- Fixed plate behind each shoulder of a motion capture harness. It carries the hinge of a lever that follows the shrug, that hinge's sensor, and half of the detachable back plate.
- Datum: the hinge's axis; x towards the spine, y up, in mm.
- Hinge: two flanged bushes for 10 mm seats, 3.5 long with their 1 mm flanges. A 4 mm stop dowel on the lever moves at radius 10.5, from 168° to 213° (from x towards y).
- Sensor: 19 mm case, 9.525 mm bush, 2.4 mm lug 7.75 from its axis. Its 20-tooth gear meshes with 52 teeth on the hinge, module 1.
- Shoulder strap: M3 screws at (34, −102) and (6, −102).
- Back plate: 3 mm thick, lies on the rear face, hangs on a 4 mm peg at (20, −72), held by an M4 thumb screw at (20, −96).
- Return spring: fixed end at (−18, −56), pulling up to 5 N. It hooks on 16.25 mm in front of the plate, on a 4 mm post sunk 5.25 mm.
- Load: the rig lifted by its back plate, 20 N here.
- Four a year, for both shoulders.

All the holes are square to one plane and the loads are small: 20 N on a 4 mm peg, 4.5 mm from the middle of a 6 mm seat, is 0.8 + 3.8 = 4.6 MPa. The spring's 5 N weigh more, since they pull 18.9 mm from the middle of their post's 5.25 mm seat: 0.24 + 5.14 = 5.4 MPa, still far below the 60 MPa or so at which acetal yields. So it is one flat plate of 6 mm acetal, laser-cut, with its seats made in a jig. All its holes go right through, so the same plate turned over serves the other shoulder.

- **Hinge:** a 10 mm reamed seat takes a bush from each side. The stop slot is 4.8 mm wide and leaves 3 mm of wall to the seat.
- **Sensor:** the gears set it (52 + 20)/2 = 36 mm from the hinge. I put it at −35°, inboard and below, close to where the plate runs down to the strap anyway.
- **Peg and spring post:** 3.97 mm holes for a press fit. The thumb screw gets a brass insert, since it is undone at every fitting.
- **Window:** 14 mm wide, between hinge and peg, to save mass.

CAD program (build123d, mm):

```python
"""Shrug bracket. Stays on its shoulder strap; the back plate hangs on its peg."""

import math
from collections import namedtuple
from build123d import *

LINK_T = 6
LEAD_IN = 0.3
CORE = {3: 2.5, 4: 3.3}
BOSS_R = 15
BUSH_D = 10
DOWEL_D = 4
DOWEL_HOLE = 3.97
STOP_R = 10.5
STOP_ROOM = 0.8
POT_HOLE = 9.6
POT_LUG_R, POT_LUG_HOLE = 7.75, 2.6
BRACKET_SCREWS = [(21, -5.5), (21, 5.5)]
MODULE = 1
TEETH = {"Wrist ring": 96, "Wrist wheel": 57, "Large wheel": 52, "Swing wheel": 52, "Middle wheel": 44, "Small wheel": 32, "Pinion": 20}
Pivot = namedtuple("Pivot", "low high sense dowel sensor gears stop stop_d", defaults=(0, None, STOP_R, DOWEL_D))
SHRUG_SLOPE = 23
SHRUG = Pivot(-10, 35, -1, 180 + SHRUG_SLOPE, -35, ("Large wheel", "Pinion"))
STRAP_SCREWS, RELEASE_SCREW, RELEASE_PEG = [(82, 782), (110, 782)], (96, 788), (96, 812)
SHRUG_X, SHRUG_Z = 116, 884
SPRING_FOOT = (134, 828)
SHRUG_WINDOW = ((15, -30), (14, -56), 14)  # in its bracket
INSERT_D = 5


def polar(radius, angle, x=0, y=0):
    return x + radius * math.cos(math.radians(angle)), y + radius * math.sin(math.radians(angle))


def turned(points, angle):
    return [tuple(Vector(p).rotate(Axis.Z, angle))[:2] for p in points]


def centre_distance(axis):
    return MODULE * sum(TEETH[gear] for gear in axis.gears) / 2


def tangent(a, b):
    """The straight from one circle (x, y, r) to the next, and its heading. A circle of positive radius lies on its left."""
    dx, dy = b[0] - a[0], b[1] - a[1]
    heading = math.atan2(dy, dx) - math.asin(max(-1, min(1, round((b[2] - a[2]) / math.hypot(dx, dy), 9))))
    right = Vector(math.sin(heading), -math.cos(heading))
    return Vector(a[:2]) + right * a[2], Vector(b[:2]) + right * b[2], math.degrees(heading)


def turn_between(before, after, radius):
    return (after - before) % 360 if radius > 0 else -((before - after) % 360)


def outline(*circles):
    """The face inside a line drawn counterclockwise round circles (x, y, r); r is 0 at a sharp corner and negative in a hollow one."""
    runs = [tangent(a, b) for a, b in zip(circles, circles[1:] + circles[:1])]
    edges = []
    for (x, y, r), before, after in zip(circles, runs[-1:] + runs, runs):
        if r and (before[1] - after[0]).length > 1e-4:
            middle = polar(r, before[2] + turn_between(before[2], after[2], r) / 2 - 90, x, y)
            edges.append(Edge.make_three_point_arc(before[1], middle, after[0]))
        if (after[1] - after[0]).length > 1e-4:
            edges.append(Edge.make_line(after[0], after[1]))
    return Face(Wire(edges))


def slot(a, b, width):
    return outline((*a, width / 2), (*b, width / 2))


def plate(face, thick):
    extrude(face, thick / 2, dir=(0, 0, 1), both=True)


def top(thick):
    return Plane.XY.offset(thick / 2)


def drilled(face, d, depth, *points, sunk=0):
    with Locations(face), Locations(*points):
        if sunk:
            CounterSinkHole(d / 2, sunk / 2, depth, 90)
        else:
            Hole(d / 2, depth)


def tapped(face, size, depth, *points, blind=False):
    drilled(face, size, depth, *points)
    if blind:
        drilled(face, CORE[size], depth + 2, *points)


def reamed(face, d, depth, *points, blind=False):
    """A reamed seat with a lead-in at each mouth."""
    drilled(face, d, depth, *points, sunk=d + 2 * LEAD_IN)
    if not blind:
        far = Plane(face.origin - face.z_dir * depth, face.x_dir, -face.z_dir)
        drilled(far, d, depth / 2, *[(x, -y) for x, y in points], sunk=d + 2 * LEAD_IN)


def stop_slot(axis, room=STOP_ROOM):
    """The arc in which the dowel runs; its ends meet the dowel at the ends of the range."""
    width, play = axis.stop_d + room, math.degrees(room / 2 / axis.stop)
    low, high = sorted(axis.dowel + axis.sense * end for end in (axis.low, axis.high))
    with BuildSketch(mode=Mode.PRIVATE) as sketch:
        SlotArc(Edge.make_circle(axis.stop, start_angle=low + play, end_angle=high - play), width)
    return sketch.sketch


def sensor_holes(face, axis, thick):
    if axis.gears:
        drilled(face, POT_HOLE, thick, polar(centre_distance(axis), axis.sensor))
        drilled(face, POT_LUG_HOLE, thick, polar(centre_distance(axis) - POT_LUG_R, axis.sensor))
    else:
        tapped(face, 3, thick, *turned(BRACKET_SCREWS, axis.sensor))


def bearing_side(axis, thick, sensor=True):
    """Bush seat, stop slot and sensor holes of a flat link, round its origin."""
    reamed(top(thick), BUSH_D, thick, (0, 0))
    extrude(stop_slot(axis), thick, dir=(0, 0, 1), both=True, mode=Mode.SUBTRACT)
    if sensor:
        sensor_holes(top(thick), axis, thick)


def lobe(axis):
    return (*polar(centre_distance(axis), axis.sensor), 12)


def on_shrug_bracket(*points):
    return [(SHRUG_X - x, z - SHRUG_Z) for x, z in points]


inner, outer, screw, peg, post = on_shrug_bracket(*STRAP_SCREWS, RELEASE_SCREW, RELEASE_PEG, SPRING_FOOT)
with BuildPart() as part:
    plate(outline((0, 0, BOSS_R + 1), (-12, -36, -12), (*post, 6), (-4, -76, -10), (*outer, 6), (*inner, 6), (48, -56, -20), lobe(SHRUG)) - slot(*SHRUG_WINDOW), LINK_T)
    bearing_side(SHRUG, LINK_T)
    tapped(top(LINK_T), 3, LINK_T, inner, outer)
    drilled(top(LINK_T), INSERT_D, LINK_T, screw)
    reamed(top(LINK_T), DOWEL_HOLE, LINK_T, peg, post)

result = part.part
```
